This is the lid of a toy hovercraft's air chamber, lifted off by hand. Datum: floor, centre plane, y astern.

It drops into the hull's recess: ledge z 30.5, rim z 35.5, 98.4 mm wide, y -77.2 to 43.9, plus bays of radius 28.4 at x ±26, y -16. There 40 mm propellers turn, blades at z 37 to 41.5 and hubs up to z 44.8, drawing air from above. The chamber's 110 Pa lifts the deck with 1.2 N. Magnets, 8 x 3 x 2 mm, lie 0.5 mm below the ledge at (±28.5, -64.5), turned 35°, and (±40, 38.5); each pair pulls 2.6 N across 1 mm. Clear tape, 13 x 6.5 x 0.1 mm, shuts in every magnet, in the hull and in the lid.

A fixed camera block, 26 mm wide, fills the nose back to y -62. Its lens, 10.4 mm across, is at y -71, z 47, tilted up 15°. Circuit boards behind reach x ±7, y -53, z 48. Thrust intakes from y 44 begin at z 41.5. Splashes; 30,000 a year.

A hovercraft's lid should weigh only a few grams, so it is moulded bead foam, cored from below to a 4.5 mm roof, which thins to about 3 mm under the ramp's two recesses and over the lens. It parts at the rim's height, with draft both ways.

The top lies at z 50, which puts the blades about 8 mm down inside their inlets. Each inlet is 44 mm at its throat, 2 mm clear of the blade tips, with a 2 mm lip and a solid collar 5.5 mm wide. Behind y 8 the top falls in a ramp to z 37, because a level deck would cover the lowest 8.5 mm of the thrust intakes.

A hood rises to z 55 over the camera's boards, and a notch lets the deck rise past the block and lens with 0.2 mm clearance. Four magnets sunk 0.5 mm into the underside give about 10 N against the air's 1.2 N, and still part by hand. Each wing carries seven ribs, 1 mm high.

A child's finger would reach the turning blades, about 8 mm down an open 44 mm inlet. So each inlet has a shoulder under its lip, 1 mm wide at z 46, on which a nylon grille is glued from above; about 4 mm of the collar stays beside it. The grille is a piece of its own, asked of its designer: 46.2 mm across and 3 mm thick, with a closed rim and crossed bars, all 1 mm wide, and gaps of at most 5 mm. It lies 1.2 mm over the propeller's hub. At 2 mm thick, a finger's 10 N could bend it onto the hub; 3 mm is over three times as stiff. Its 450 mm2 of glue hold about 90 N at 0.2 MPa. The two grilles add 4 g and cost about 1 of the chamber's 110 Pa. No lid may go out without them.

The model, in build123d:

```python
"""Deck."""

import math
from functools import cache
from build123d import *

SIDES = (-1, 1)  # starboard, port
FOAM_DRAFT = 2
FOAM_GAP = 0.2  # between foam pieces that part
ON_BASE = (Align.CENTER, Align.CENTER, Align.MIN)
HULL_L, HULL_W = 198, 138
RIM_Z = 35.5
VENT_R, VENT_PIP_D, VENT_PIP_DEPTH = 1.3, 0.8, 0.3  # marks of the steam nozzles
FILL_D = 7
LEDGE_Z = 30.5
INNER_R = 1.5
DECK_Z, DECK_W = 50, 98
NOSE_Y, NOSE_FLAT, NOSE_R, NOSE_SHOULDER_R = -78, 1, 60, 34
DECK_LEAN = 19
WING_Y, WING_SLOPE, WING_BLEND = -49.5, 25, 4
RAMP_Y, RAMP_END_Z, RAMP_R = 8, 37, 30
LIFT_X, LIFT_Y = 26, -16
RING_R, RING_LEAN, RING_BLEND = 28.2, 4.5, 2
INLET_D, INLET_LIP_R = 44, 2
GRILLE_Z, GRILLE_SEAT_W = 46, 1  # shoulder for the glued nylon grille that keeps fingers off the blades
EDGE_R = 0.8
HOOD_Z, HOOD_TOP_W, HOOD_LEAN, HOOD_Y, HOOD_SLOPE = 55, 31.2, 8, (-55, -41), 38
BROW_FOOT_W, BROW_FOOT_Z, BROW_Z, BROW_R, BROW_SET_BACK, BROW_EDGE_R, BROW_BLEND = 24, 43.5, 44.6, 10, 1.6, 1.5, 1.5
RIB_X, RIB_PITCH, RIBS, RIB_W, RIB_H, RIB_Y = 30, 3, 7, 1.5, 1, (-48.6, -40.6)
TRAY_X, TRAY_Y, TRAY_W, TRAY_L, TRAY_DEPTH = 24, 32, 30, 7, 1  # recesses in the ramp
GRIP_W, GRIP_Y = 10, (-39.5, -31)  # recess behind the hood
DECK_WALL = 4.5
SPINE_W, SPINE_Y, SPINE_Z, TRANSOM_Y = 9, 9, 34, 33.5
COLLAR_W, SKIRT_W, POCKETS_W, WING_POCKET_Y = 5.5, 6.5, 84, -57
DECK_VENTS = ((45.5, 32), (45.5, 21), (50.3, -6), (51.2, -21), (45.5, -40), (0, -16), (0, -31))
POCKET_VENTS = ((11, 26), (33, 26), (22, 21), (11, 15), (33, 16), (13, -48), (24, -50), (34, -48))
SPINE_VENT_Y, TRANSOM_VENTS, TRANSOM_VENT_PITCH, VENT_RING_D = (14, 25), 5, 13.5, 6
DECK_FILL_Y, FILL_RING_D = 1, 11
BAY_W, BAY_Y, BAY_Z, BAY_WALL = 18, (-61, -45), 49.5, 3.5  # room for the camera's boards; its roof follows the hood
LENS_Y, LENS_Z, CAMERA_TILT = -71, 47, 15
LENS_D = 10.4
LENS_L = 3.5
BARREL_L = 12
HOLDER_L = 1.2
CAMERA_BOARD_T = 1
SENSOR_DEPTH = BARREL_L + HOLDER_L + CAMERA_BOARD_T
BLOCK_W = 26
BLOCK_SEAM = FOAM_GAP  # the nose parts round the block, so that the deck lifts past the lens
DUCT_Y, DUCT_L = 44, 33
DUCT_END = DUCT_Y + DUCT_L
MAGNET_L, MAGNET_W, MAGNET_T, MAGNET_PLAY = 8, 3, 2, 0.1
MAGNET_SINK = 0.5  # below the parting in hull and deck: across 1 mm a pair pulls 2.6 N, and all four 10 N against 1.2 N of air
TAPE_L = 13
TAPE_W = 6.5
TAPE_R = 1
TAPE_PLAY = 0.5
MAGNET_SPOTS = ((28.5, -64.5, 35), (40, 38.5, 0))  # x, y, turn on the port side
CAMERA_PLANE = Plane((0, LENS_Y, LENS_Z), x_dir=(1, 0, 0), z_dir=(0, -math.cos(math.radians(CAMERA_TILT)), math.sin(math.radians(CAMERA_TILT))))
LIFT_AXES = [(side * LIFT_X, LIFT_Y) for side in SIDES]
MAGNET_PLACES = [Location((side * x, y, LEDGE_Z), (0, 0, side * turn)) for x, y, turn in MAGNET_SPOTS for side in SIDES]
DECK_FILL = (0, DECK_FILL_Y, LEDGE_Z)
DECK_END = DUCT_Y - 1.5 * FOAM_GAP


def tan(degrees):
    return math.tan(math.radians(degrees))


def middle(span):
    return (span[0] + span[1]) / 2


def length(span):
    return span[1] - span[0]


def level(z):
    return Plane.XY.offset(z)


def station(y):
    """The plane across the craft at y; its normal points to the bow."""
    return Plane.XZ.offset(-y)


def boat_plan(width, front, back, front_r, shoulder_r, back_r=0):
    """A plan with a round front, two shoulders and straight sides."""
    half = width / 2
    corner = front + front_r - math.sqrt(front_r**2 - half**2)
    with BuildSketch() as plan:
        with BuildLine():
            ThreePointArc((-half, corner), (0, front), (half, corner))
            Polyline((half, corner), (half, back), (-half, back), (-half, corner))
        make_face()
        fillet(plan.vertices().group_by(Axis.Y)[0], shoulder_r)
        if back_r:
            fillet(plan.vertices().group_by(Axis.Y)[-1], back_r)
    return plan.sketch


def patch(x_span, y_span, radius):
    """A rectangle with round corners."""
    with BuildSketch() as outline:
        with Locations((middle(x_span), middle(y_span))):
            RectangleRounded(abs(length(x_span)), length(y_span), radius)
    return outline.sketch


def across(width):
    return -width / 2, width / 2


def drafted(outline, start, end, draft=FOAM_DRAFT):
    """An outline drawn from height start to height end, narrowing on its way (widening, if draft is negative)."""
    with BuildPart() as prism:
        for face in outline.faces():
            extrude(Pos(0, 0, start) * face, amount=abs(end - start), dir=(0, 0, math.copysign(1, end - start)), taper=draft)
    return prism.part


def side_profile(points, width, blends=()):
    """A body of that width whose side view runs through points (y, z); blends: (index of a corner, radius)."""
    with BuildPart() as body:
        with BuildSketch(Plane.YZ) as view:
            Polygon(*points, align=None)
            for index, radius in blends:
                fillet(view.vertices().sort_by_distance((*points[index], 0))[0], radius)
        extrude(amount=width / 2, both=True)
    return body.part


def magnet_pocket(way):
    """A shallow recess for the tape, and the magnet's seat in its floor."""
    with BuildPart() as pocket:
        add(drafted(patch(across(TAPE_L + TAPE_PLAY), across(TAPE_W + TAPE_PLAY), TAPE_R), 0, way * MAGNET_SINK))
        with Locations((0, 0, way * (MAGNET_SINK + MAGNET_T / 2))):
            Box(MAGNET_L + MAGNET_PLAY, MAGNET_W + MAGNET_PLAY, MAGNET_T)
    return pocket.part


def both_sides(spots):
    """Those points of the port side, and their twins to starboard."""
    return [(side * x, y) for x, y in spots for side in (SIDES if x else (1,))]


def vent_marks(spots, height):
    """The seven pips that a steam nozzle leaves at each spot, on a face at that height: a number, or a function of y."""
    pips = [Vector(spot) + pip for spot in spots for pip in (Vector(), *(place.position for place in PolarLocations(VENT_R, 6)))]
    with BuildPart() as marks:
        with Locations(*[(pip.X, pip.Y, height(pip.Y) if callable(height) else height) for pip in pips]):
            Cylinder(VENT_PIP_D / 2, 2 * VENT_PIP_DEPTH)
    return marks.part


def ring_mark(diameter):
    """The groove that the rim of a nozzle or fill gun leaves."""
    with BuildPart() as mark:
        Cylinder(diameter / 2, 2 * VENT_PIP_DEPTH)
        Cylinder(diameter / 2 - VENT_PIP_D / 2, 2 * VENT_PIP_DEPTH, mode=Mode.SUBTRACT)
    return mark.part


def deck_plan(grow=0.0, back=DECK_END):
    return boat_plan(DECK_W + 2 * grow, NOSE_Y - grow, back, NOSE_R + grow, NOSE_SHOULDER_R + grow)


def deck_spigot(grow, bottom):
    """What of the deck lies below the rim; grown, it is the hull's recess."""
    with BuildPart() as spigot:
        add(drafted(deck_plan(grow, DECK_END + grow), RIM_Z, bottom))
        split(bisect_by=Plane((0, NOSE_Y + NOSE_FLAT - grow, RIM_Z), z_dir=(0, 1, tan(FOAM_DRAFT))))
        with Locations(*[(x, y, bottom) for x, y in LIFT_AXES]):
            Cone(RING_R + grow - (RIM_Z - bottom) * tan(FOAM_DRAFT), RING_R + grow, RIM_Z - bottom, rotation=(0, 0, -90), align=ON_BASE)
    return spigot.part


def leaning_nose(top, back=DECK_END):
    """The deck's leaning wall, from the rim up to that height."""
    with BuildPart() as nose:
        add(drafted(deck_plan(0, DUCT_END), RIM_Z, top, DECK_LEAN))
        split(bisect_by=Plane((0, NOSE_Y + NOSE_FLAT, RIM_Z), z_dir=(0, 1, -tan(DECK_LEAN))))
        split(bisect_by=Plane((0, back, RIM_Z), z_dir=(0, -1, -tan(FOAM_DRAFT))))
    return nose.part


def above(shape, z):
    return shape.edges().filter_by(lambda edge: edge.bounding_box().min.Z > z)


def creases(shape, edges):
    """Those edges at which two faces meet at an angle."""
    turn = lambda edge, faces: faces[0].normal_at(edge @ 0.5).get_angle(faces[1].normal_at(edge @ 0.5))
    return [edge for edge in edges if len(faces := [f for f in shape.faces() if edge in f.edges()]) == 2 and turn(edge, faces) > 10]


def valleys(shape):
    """The creases that are hollow."""
    def hollow(edge):
        first, second = (face.normal_at(edge @ 0.5) for face in shape.faces() if edge in face.edges())
        return shape.is_inside(edge @ 0.5 + (first - second).normalized() * 0.05)
    return [edge for edge in creases(shape, shape.edges()) if hollow(edge)]


@cache
def deck_skin():
    """The outside of deck and camera block as one solid."""
    tip = NOSE_Y - 1
    view = [(tip, LEDGE_Z), (DUCT_Y, LEDGE_Z), (DUCT_Y, RAMP_END_Z), (RAMP_Y, DECK_Z), (WING_Y, DECK_Z), (tip, DECK_Z - (WING_Y - tip) * tan(WING_SLOPE))]
    top = side_profile(view, HULL_W, [(3, RAMP_R), (4, WING_BLEND)])
    with BuildPart() as wings:
        add(leaning_nose(DECK_Z + 1))
        with Locations(*[(x, y, RIM_Z) for x, y in LIFT_AXES]):
            Cone(RING_R, RING_R - (DECK_Z + 1 - RIM_Z) * tan(RING_LEAN), DECK_Z + 1 - RIM_Z, rotation=(0, 0, -90), align=ON_BASE)
        fillet(valleys(wings.part), RING_BLEND)
        add(top, mode=Mode.INTERSECT)
        fillet(creases(wings.part, above(wings.part, RIM_Z + 0.5)), EDGE_R)

    with BuildPart() as hood:
        add(leaning_nose(HOOD_Z + 1, HOOD_Y[1] + 1))
        foot = HOOD_TOP_W / 2 + (HOOD_Z - LEDGE_Z) * tan(HOOD_LEAN)
        with BuildSketch(station(0)):
            Polygon((-foot, LEDGE_Z), (foot, LEDGE_Z), (HOOD_TOP_W / 2, HOOD_Z), (-HOOD_TOP_W / 2, HOOD_Z), align=None)
        extrude(amount=HULL_L / 2, mode=Mode.INTERSECT)
        view = [(tip, LEDGE_Z), (0, LEDGE_Z), (0, HOOD_Z + 1), (HOOD_Y[0] + 1 / tan(HOOD_SLOPE), HOOD_Z + 1), (tip, HOOD_Z - (HOOD_Y[0] - tip) * tan(HOOD_SLOPE))]
        add(side_profile(view, HULL_W), mode=Mode.INTERSECT)
        fillet(creases(hood.part, above(hood.part, RIM_Z + 0.5).filter_by(lambda edge: edge.bounding_box().max.Y > HOOD_Y[0] - 1)), EDGE_R)

    # The brow over the lens: a bell-shaped face square to the lens, drawn back into the hood
    with BuildPart() as brow:
        drop = BROW_Z - BROW_FOOT_Z
        flank = math.atan2(drop, BROW_FOOT_W / 2) + math.asin(BROW_R / math.hypot(drop, BROW_FOOT_W / 2))
        touch = (BROW_R * math.sin(flank), BROW_R * math.cos(flank))
        skirt = (BROW_FOOT_W / 2 + 2 / math.tan(flank), -drop - 2)
        with BuildSketch(station(LENS_Y - 5)):
            with BuildLine():
                ThreePointArc((touch[0], BROW_Z + touch[1]), (0, BROW_Z + BROW_R), (-touch[0], BROW_Z + touch[1]))
                Polyline(*[(x, BROW_Z + z) for x, z in ((-touch[0], touch[1]), (-skirt[0], skirt[1]), skirt, touch)])
            make_face()
        extrude(amount=HOOD_Y[0] - LENS_Y + 6, dir=(0, 1, 0))
        split(bisect_by=CAMERA_PLANE.offset(-BROW_SET_BACK), keep=Keep.BOTTOM)
        fillet(brow.faces().sort_by(Axis.Y)[0].edges().filter_by(lambda edge: edge.center().Z > BROW_FOOT_Z), BROW_EDGE_R)

    with BuildPart() as skin:
        add([hood.part, brow.part])
        fillet(valleys(skin.part), BROW_BLEND)
        add([wings.part, deck_spigot(0, LEDGE_Z)])
    return skin.part


def lens_bore(diameter, start, end):
    """A cylinder on the camera's axis, between two depths behind the lens's face."""
    with BuildPart() as bore:
        with BuildSketch(CAMERA_PLANE.offset(-start)):
            Circle(diameter / 2)
        extrude(amount=start - end)
    return bore.part


def under_lens(rise):
    """The plane through the camera's axis on which deck and camera block part."""
    return Plane(CAMERA_PLANE.origin + CAMERA_PLANE.y_dir * rise, z_dir=CAMERA_PLANE.y_dir)


def pocket_roof(y):
    """The height of the roof of the deck's pockets, one wall under its top."""
    ramp = (y - RAMP_Y) * (DECK_Z - RAMP_END_Z) / (DUCT_Y - RAMP_Y)
    return DECK_Z - DECK_WALL - max(0, ramp, (WING_Y - y) * tan(WING_SLOPE))


def deck_hollows():
    """All that the deck's underside is cored out by: pockets, the camera's bay and the notch for its block."""
    collar = INLET_D / 2 + COLLAR_W
    with BuildSketch() as pockets:
        add(deck_plan(-SKIRT_W, TRANSOM_Y))
        add(patch(across(POCKETS_W), (WING_POCKET_Y, DUCT_Y), INNER_R), mode=Mode.INTERSECT)
        Rectangle(SPINE_W, HULL_L, mode=Mode.SUBTRACT)
        with Locations(*LIFT_AXES):
            Circle(collar, mode=Mode.SUBTRACT)
        fillet(pockets.vertices().filter_by(lambda v: round(v.Y, 2) in (WING_POCKET_Y, TRANSOM_Y) or min(math.dist((v.X, v.Y), axis) for axis in LIFT_AXES) < collar + 0.01), 1)
    roof = [(NOSE_Y, 0), (DUCT_Y, 0), *[(y, pocket_roof(y)) for y in (DUCT_Y, RAMP_Y, WING_Y, NOSE_Y)]]
    spine = drafted(patch(across(SPINE_W + 4 * INNER_R), (SPINE_Y, TRANSOM_Y), INNER_R), LEDGE_Z - 1, SPINE_Z)
    with BuildPart() as bay:
        add(drafted(patch(across(BAY_W), BAY_Y, INNER_R), LEDGE_Z - 1, BAY_Z))
        split(bisect_by=Plane((0, HOOD_Y[0], HOOD_Z), z_dir=(0, -tan(HOOD_SLOPE), 1)).offset(-BAY_WALL), keep=Keep.BOTTOM)
    with BuildPart() as notch:
        add(drafted(patch(across(BLOCK_W + 2 * BLOCK_SEAM + 2 * (RIM_Z - LEDGE_Z) * tan(FOAM_DRAFT)), (NOSE_Y - 5, BAY_Y[0] + 1), 0.5), LEDGE_Z, HOOD_Z))
        split(bisect_by=under_lens(BLOCK_SEAM), keep=Keep.BOTTOM)
        add(lens_bore(LENS_D + 2 * FOAM_GAP, -3, LENS_L + 0.5))
        add(lens_bore(LENS_D + 4 * FOAM_GAP, LENS_L, SENSOR_DEPTH))  # clears the corners of the lens holder
    return [*(drafted(pockets.sketch, LEDGE_Z - 1, DECK_Z) & side_profile(roof, HULL_W)).solids(), spine, bay.part, notch.part]


def inlet():
    """A lift fan's inlet: narrowest at the rim's height, with a shoulder for its grille and a round lip."""
    r = INLET_D / 2
    shoulder = r + (GRILLE_Z - RIM_Z) * tan(1)
    lip = r + (DECK_Z - RIM_Z) * tan(1) + GRILLE_SEAT_W
    with BuildPart() as bore:
        with BuildSketch(Plane.XZ) as section:
            Polygon((0, LEDGE_Z - 1), (r + (RIM_Z - LEDGE_Z + 1) * tan(FOAM_DRAFT), LEDGE_Z - 1), (r, RIM_Z), (shoulder, GRILLE_Z), (shoulder + GRILLE_SEAT_W, GRILLE_Z), (lip, DECK_Z), (lip + INLET_LIP_R + 0.1, DECK_Z + 0.2), (0, DECK_Z + 0.2), align=None)
            fillet(section.vertices().sort_by_distance((lip, DECK_Z, 0))[0], INLET_LIP_R)
        revolve(axis=Axis.Z)
    return bore.part


def transom_vents():
    return [(k * TRANSOM_VENT_PITCH, middle((TRANSOM_Y, DECK_END))) for k in range((TRANSOM_VENTS + 1) // 2)]


def deck_vents():
    """The steam nozzles of the deck's port side, and the height of the face that each group lies on."""
    return ([*DECK_VENTS, *transom_vents()], LEDGE_Z), ([(0, y) for y in SPINE_VENT_Y], SPINE_Z), (POCKET_VENTS, pocket_roof)


ramp = math.degrees(math.atan2(DECK_Z - RAMP_END_Z, DUCT_Y - RAMP_Y))
with BuildPart() as deck:
    add(deck_skin())
    with Locations(*LIFT_AXES):
        add(inlet(), mode=Mode.SUBTRACT)

    # Seven ribs on each wing
    with BuildPart(mode=Mode.PRIVATE) as rib:
        with BuildSketch(level(DECK_Z - 0.2)):
            SlotOverall(length(RIB_Y), RIB_W + 0.2, rotation=90)
        extrude(amount=RIB_H + 0.2, taper=10)
        fillet(rib.edges().group_by(Axis.Z)[-1], RIB_W / 3)
    with Locations(*[(side * RIB_X, middle(RIB_Y)) for side in SIDES]), GridLocations(RIB_PITCH, 0, RIBS, 1):
        add(rib.part)

    # Shallow recesses in the ramp and behind the hood
    tray = drafted(patch(across(TRAY_W), across(TRAY_L), 0.5), -TRAY_DEPTH, 1, -ramp - 8)
    with Locations(*[Location((side * TRAY_X, TRAY_Y, DECK_Z - (TRAY_Y - RAMP_Y) * tan(ramp)), (-ramp, 0, 0)) for side in SIDES]):
        add(tray, mode=Mode.SUBTRACT)
    add(drafted(patch(across(GRIP_W), GRIP_Y, 0.5), DECK_Z - TRAY_DEPTH, DECK_Z + 0.1, -20), mode=Mode.SUBTRACT)

    add(deck_hollows(), mode=Mode.SUBTRACT)
    with Locations(*MAGNET_PLACES):
        add(magnet_pocket(1), mode=Mode.SUBTRACT)

    # Marks of the steam nozzles and of the fill gun on the underside
    add([vent_marks(both_sides(spots), z) for spots, z in deck_vents()], mode=Mode.SUBTRACT)
    with Locations(*[(x, y, LEDGE_Z) for x, y in both_sides(transom_vents())]):
        add(ring_mark(VENT_RING_D), mode=Mode.SUBTRACT)
    with Locations(DECK_FILL):
        add([ring_mark(FILL_D + 1), ring_mark(FILL_RING_D)], mode=Mode.SUBTRACT)

result = deck.part
```
